Where the mains cable leaves a valve drive, it must not kink at the edge of the housing, and no water may follow it in. One piece should do both jobs.

The cable is round, 7 mm in diameter, and installers bend it any way they like. Measure from the outer face of the plastic cap that it passes through. The cap has a 12 mm hole, 3.5 mm long, in a flat at least 21.5 mm across. Behind the hole there is a clear space 15.5 mm in diameter, up to the cable clamp, which begins 6.2 mm in. The clamp takes all pull, so this piece sees only bending. Outside, it may reach 50 mm from the face.

It is pushed in from outside by hand, with the cable threaded through on the bench. Boiler rooms are warm and cold pipes drip; the drive is rated IP54. Plan for 10,000 a year.

Rubber can seal and bend in one piece, and EPDM stands warmth and water. It is moulded round a core that forms the bore.

The neck is 12.5 mm outside and 6.5 mm inside, a wall of 3 mm. Between the 12 mm hole and the 7 mm cable there is only 2.5 mm, so the rubber is squeezed by 17% and seals on both. Behind the hole a 14.5 mm shoulder keeps it in. Its nose tapers to 11.1 mm, so that it enters by hand, and ends 0.2 mm short of the clamp. A 20.6 mm flange lies on the cap's face.

The tail reaches 33.5 mm out and tapers from 14 to 11.2 mm. Four ring grooves, 1 mm wide, soften its outer half, so that the cable bends in a curve and not at one edge. Outside the neck the bore opens to just over 7 mm, so the cable threads through with little drag.

The part in build123d (millimetres):

```python
"""Bend relief. Drawn with the cap's outer face at z = 0 and the cable leaving toward -z."""

from build123d import *

CABLE_D = 7
GRIP_R = 6
GRIP_L = 3.5

bore, neck, length = CABLE_D / 2 - 0.25, GRIP_R + 0.25, 33.5
with BuildPart() as relief:
    with BuildSketch(Plane.XZ):
        with BuildLine():
            Polyline((7, -5), (5.6, 0.6 - length), (5, -length), (bore + 0.4, -length), (bore + 0.3, -2), (bore, 0), (bore, GRIP_L + 2.5), (neck - 0.7, GRIP_L + 2.5), (neck + 1, GRIP_L + 1), (neck + 1, GRIP_L), (neck, GRIP_L), (neck, 0), (10.3, 0), (10.3, -0.6))
            RadiusArc((10.3, -0.6), (7, -5), 5.5)
        make_face()
        with Locations(*[(7, -19.5 - 3.3 * k) for k in range(4)]):
            Rectangle(4.6, 1, mode=Mode.SUBTRACT)
    revolve()

result = relief.part
```
